- Holds the ceramic bush that steadies a submerged pump's shaft; 10,000 a year.
- Sits in a 25.5 mm hole in a fixed stainless plate, 1 mm thick. Heights count from the plate's underside. The plate belongs to a chamber that is located by an 81.96 mm spigot.
- Bush: silicon carbide, 22.06 mm outside, 17.2 mm bore, from 0 to 9 mm. It may be loaded only in compression. Three grooves in its bore reach out to 18.8 mm diameter and must stay open at both ends.
- The shaft's journal is 17 mm. Of the 0.10 mm radial play, the casing's joints can use 0.08 mm.
- Below, an impeller turns with its back at -2.5 mm. Above, from 9.5 mm, turns its neighbour's inlet tube, 37 mm inside. Chips of 2 mm must pass between holder and tube.
- Coolant at 0 to 80 °C.

A ceramic bush cannot take screws or a tight spot on one side, so the holder shrinks round it. The seat is 22 mm, 0.06 mm smaller than the bush. Warmed by 250 K, the holder grows 22 x 17e-6 x 250 = 0.09 mm and the bush drops in. Hot coolant takes back about 0.017 mm of the fit. The fit strains the wall by 0.06 / 22 = 0.27%, past the yield of soft 304, so the grip when hot is to be tested.

The holder is turned from bar. Its 28 mm rim stops under the plate and sets the height. The seat is bored only after welding, from the chamber's spigot: the 0.05 mm clearance in the plate's hole alone exceeds the 0.02 mm of play that is left.

A 1 mm lip under the bush keeps it off the impeller. Its 19.5 mm hole leaves the grooves open. The body is 25.4 mm outside, so 5.8 mm stays free for chips between it and the inlet tube.

The part in OpenSCAD (millimetres):

```openscad
// Bearing holder.

$fn = 96;
eps = 0.01;

BUSH_D = 22;
BUSH_H = 9;
HOLDER_D = 25.4;
HOLDER_RIM = 28;
HOLDER_HOLE = 19.5;
HOLDER_LIP = 1;

module holder() {
    difference() {
        translate([0, 0, -HOLDER_LIP]) {
            cylinder(d = HOLDER_RIM, h = HOLDER_LIP);
            cylinder(d = HOLDER_D, h = HOLDER_LIP + BUSH_H);
        }

        // bored after welding, true to the chamber's spigot
        cylinder(d = BUSH_D, h = BUSH_H + eps);
        translate([0, 0, -HOLDER_LIP - eps])
            cylinder(d = HOLDER_HOLE, h = HOLDER_LIP + BUSH_H + 2 * eps);
    }
}

holder();
```
